Every bending joint of a prosthetic hand turns on one of these. Two outer ears have their outside faces 15 mm apart and carry bronze bushes of 3 mm bore, each 1.75 mm wide; a middle piece with a 3 mm bore fills most of the 11.5 mm between them. A screw with an M2 shank 4.4 mm long and a 5.6 mm domed head closes the far end, and the ears must stay free to turn. There is a flat at least 9 mm across round each hole for a head. The worst joint is the thumb's, where a worm gear pushes the middle piece with 390 N. Heads are in view and touch sleeves and skin; sweat and rain reach them. A clinic must be able to take the joint apart with a hexagon key. The year's need is 1,800.

The joint wants a smooth, hard, rust-resistant axle that can be undone. It is turned from 420 stainless, hardened, tempered and ground to 2.96 mm, which leaves 0.04 mm in the bushes.

The shank is 15.1 mm long, 0.1 mm more than the ears, so the closing screw clamps on the pin's end and never squeezes the ears. The M2 thread is 6 mm deep, which leaves room beyond the 4.4 mm screw.

That thread weakens the shear plane on its side to a ring of 3.7 mm². Half of 390 N there gives 195 / 3.7 = 53 MPa, low for hardened steel. The bushes bear 195 / (3 x 1.75) = 37 MPa.

The head is a low dome, 5.6 mm across and 1.6 mm high, that matches the screw and does not snag. Its 2 mm hexagon socket is 1 mm deep.

CAD program (CadQuery, mm):

```python
"""Pivot pin."""

import math

import cadquery as cq

PLAY = 0.05
RUN = 0.04
LEAD_IN = 0.3
M2 = 2
EAR_OUT = 7.5
PIN_D, PIVOT_HEAD_D, PIVOT_HEAD_H, PIVOT_KEY, PIVOT_KEY_DEPTH = 3, 5.6, 1.6, 2, 1
PIN_THREAD_DEPTH = 6

DOME = [(PIVOT_HEAD_D / 2, 0), (PIVOT_HEAD_D / 2, 0.4), (2.25, 1.12), (1.45, PIVOT_HEAD_H)]
PIN_LENGTH = 2 * (EAR_OUT + PLAY)
PIN_R = (PIN_D - RUN) / 2
PIN_SHANK = [(PIN_R - LEAD_IN, -PIN_LENGTH), (PIN_R, -PIN_LENGTH + LEAD_IN), (PIN_R, 0)]

pin = (
    cq.Workplane("XZ")
    .polyline([(0, PIVOT_HEAD_H), (0, -PIN_LENGTH), *PIN_SHANK, *DOME[:2]])
    .threePointArc(*DOME[2:])
    .close()
    .revolve(360, (0, 0), (0, 1))
)

# hex key socket in the head
pin = (
    pin.copyWorkplane(cq.Workplane("XY", origin=(0, 0, PIVOT_HEAD_H)))
    .polygon(6, PIVOT_KEY / math.cos(math.pi / 6))
    .cutBlind(-PIVOT_KEY_DEPTH)
)

# thread bore in the far end
pin = (
    pin.copyWorkplane(cq.Workplane("XY", origin=(0, 0, -PIN_LENGTH)))
    .circle(M2 / 2)
    .cutBlind(PIN_THREAD_DEPTH)
)

result = pin
```
